On each side of a toy robot's helmet sits a round black ear, like a headphone. It only has to look good and stay on: assume a child pulls it outward with 20 N.

The helmet is white and made in a front and a back half, which close round the ear. Measured from the outer face of the helmet's ring, outward positive, the halves form these spaces round the ear's axis:

- an opening 22.2 mm across, from the face down to −1.5
- a groove 24.2 mm across, from −1.54 to −2.86
- below that, a passage 19.6 mm across into the helmet

No screw or cement is wanted, because the helmet is already held by its own screws. The yearly need is 400,000, at the lowest cost per piece.

The helmet's halves offer a groove, so the ear gets a flange, 24 mm across and 1.2 mm thick. Once the helmet is closed it can't leave. A 20 N pull spreads over the flange's root, π × 22 × 1.2 = 83 mm², which is only 0.24 MPa in shear.

Above the flange a 22 mm body fills the opening with 0.1 mm all round. The visible part stands 6.5 mm proud in three steps: a flat rim, a cone and a small hub with a shallow dish. The steps catch the light, which a plain black disc would not.

The back is hollowed out along the same steps, so the wall stays near 1.4 mm. A solid cone would cool slowly and sink on its show face.

The outline only gets narrower from the flange outward, so a plain two-plate mould makes it, gated at the flange, where the mark is hidden. The material is ABS, coloured black.

The model, in CadQuery:

```python
"""Ear. A rim, a cone and a hub."""

import cadquery as cq

WALL = 1.4
EAR_R = 11
EAR_X = 23.3
EAR_TIP_X = 29.8


def turned(profile):
    """A body of revolution about Z, from (radius, height) corners; a third number rounds that corner."""
    points = [p[:2] for p in profile]
    outline = cq.Sketch().polygon(points + points[:1])
    for r, z, radius in (p for p in profile if len(p) > 2):
        corner = cq.selectors.NearestToPointSelector((r, z, 0))
        outline = outline.reset().vertices(corner).fillet(radius)
    return cq.Workplane("XZ").placeSketch(outline.reset()).revolve(360, (0, 0, 0), (0, 1, 0))


high = EAR_TIP_X - EAR_X
ear = turned([(0, high - 0.5), (2.6, high - 0.5), (3, high), (4, high, 0.6), (4.3, 4.9), (5.2, 4.8), (9.2, 2.6, 1), (9.6, 1.4), (EAR_R - 0.2, 1.3, 0.6), (EAR_R, 0), (EAR_R, -1.6), (EAR_R + 1, -1.6), (EAR_R + 1, -2.8), (0, -2.8)])
ear = ear.cut(turned([(0, high - 2), (2.8, high - 2), (3, 3.6), (4.6, 3.4), (8.1, 1.4), (8.5, 0), (EAR_R - WALL, -0.3), (EAR_R - WALL + 0.1, -2.8), (0, -2.8)]))

result = ear
```
